Torque from three planet gears has to reach an output shaft; this part makes the link. Datum: the rear face of the shaft's 16.5 mm collar.
- Shaft seat behind the collar: 14.05 mm js6, ground, 8 mm long, without key or flat
- Planet pins: three ground ceramic pins, 5 mm thick and 20 mm long, 12.6 mm off the axis, 120° apart, starting at the datum
- Planets turn on the pins from 8.1 to 20.1 mm
- A fixed gear around it has its tooth tips on 35 mm
- Peak torque 15 N m in both directions, which is 397 N on each pin at the middle of its planet
- 396 rpm, in grease
- 800 a year

A plain disc does this job: 34 mm across, 8 mm thick, turned from 42CrMo4 bought at 30 HRC. It clears the surrounding tooth tips by 0.5 mm, and the planets by 0.1 mm.

With no key on the shaft, the fit must carry the torque. The bore is 14 H7, at least 0.026 mm smaller than the seat. I estimate 26 N m of grip at the loosest limits, against 15 N m, to be confirmed on a torque test. A 0.5 mm lead-in starts the shaft straight.

The pins stand out on one side only, so each puts 397 N x 6.1 mm = 2.4 N m into its hole. The full 8 mm of thickness grips it. The holes are 4.98 mm and are reamed in one set-up, because their spacing decides how evenly the planets share the load. About 3.1 mm of steel remains between each hole and the bore, and 1.9 mm outside.

The model, in build123d:

```python
"""Output carrier."""

import math
from build123d import *

PIN_FIT = 0.02  # bought pins in holes from an undersize reamer
LEAD_IN = 0.5
BREAK = 0.3
MODULE = 0.6
SUN_TEETH = 24
SECOND_PLANET_TEETH = 18
PLANET_ANGLES = (-90, 30, 150)
SECOND_PIN = (5, 20)
CARRIER_D = 34
OUTPUT_CARRIER_L = 8
CARRIER_SEAT_D = 14
SECOND_ORBIT = MODULE * (SUN_TEETH + SECOND_PLANET_TEETH) / 2


def polar(radius, angle):
    return radius * math.cos(math.radians(angle)), radius * math.sin(math.radians(angle))


def stepped(steps, inward):
    """The line (diameter, z) of turned steps, each (diameter, length, chamfer at its front, chamfer at its rear)."""
    line, z = [], 0
    for d, length, front, rear in steps:
        line += [(d - 2 * inward * front, z), (d, z + front)] if front else [(d, z)]
        z += length
        line += [(d, z - rear), (d - 2 * inward * rear, z)] if rear else [(d, z)]
    return line


def outside(*steps):
    return stepped(steps, 1)


def inside(*steps):
    return stepped(steps, -1)


def half_section(outer, inner=None):
    inner = inner or [(0, 0), (0, outer[-1][1])]
    with BuildSketch(Plane.XZ) as section:
        Polygon(*[(d / 2, z) for d, z in outer + inner[::-1]], align=None)
    return section.sketch


def carrier_lines(length, bore):
    return outside((CARRIER_D, length, BREAK, BREAK)), inside((bore, length, LEAD_IN, BREAK))


def pin_places(orbit):
    return [polar(orbit, angle) for angle in PLANET_ANGLES]


length = OUTPUT_CARRIER_L
bore = CARRIER_SEAT_D
orbit = SECOND_ORBIT
pin = SECOND_PIN

with BuildPart() as plate:
    revolve(half_section(*carrier_lines(length, bore)), Axis.Z)
    with Locations(*pin_places(orbit)):
        Hole((pin[0] - PIN_FIT) / 2)

result = plate.part
```
